The front of a 6 kg bench pump stands on two rubber feet, set wider than its housing can carry them. This part connects them. The housing is round below and offers two flat pads, about 8 mm wide and level with each other, each with an M4 thread; the threads are 34 mm apart. The feet, 20 mm across with M5 studs, belong 25 mm behind the line of those threads and 37 mm to either side of the middle. A 6 mm breather hole on the middle line, 43 mm behind the threads, must stay open. When the pump is set down on one corner, a single foot may take the full 60 N. The bench may be wet and is wiped with ethanol; 3,000 pumps are built a year.

Four holes in one plane need only a flat plate. I lay a strap 20 mm wide from foot to foot, bent forward in plan to pass the two housing screws. Its round ends match the feet, and its middle ends well ahead of the breather.

The longest lever is from foot to screw, √(20² + 25²) = 32 mm. With 60 N on a 20 × 3 mm section, less the 4.5 mm screw hole, that gives 60 × 32 / 23 = 83 MPa, far below what S355 bears.

Laser cutting needs no tool and makes the outline and holes in one pass. The holes are 4.5 mm for the M4 screws and 5.5 mm for the studs. Powder coating protects the steel on a wet bench.

The model, in build123d:

```python
"""Foot plate. x = 0 is the middle line; y runs to the back, with the housing's threads at y = 28. The feet go under z = 0."""

from build123d import *

CUT = Mode.SUBTRACT
PAD_X = 17
PAD_Y = 28
FOOT_X = 37
FOOT_Y = 53
FOOT_PLATE_T = 3

with BuildPart() as plate:
    with BuildSketch():
        with BuildLine():
            Polyline((-FOOT_X, FOOT_Y), (-PAD_X, PAD_Y + 4), (PAD_X, PAD_Y + 4), (FOOT_X, FOOT_Y))
            offset(amount=10)
        make_face()
        for x, y, d in ((FOOT_X, FOOT_Y, 5.5), (PAD_X, PAD_Y, 4.5)):
            with Locations((-x, y), (x, y)):
                Circle(d / 2, mode=CUT)
    extrude(amount=FOOT_PLATE_T)

result = plate.part
```
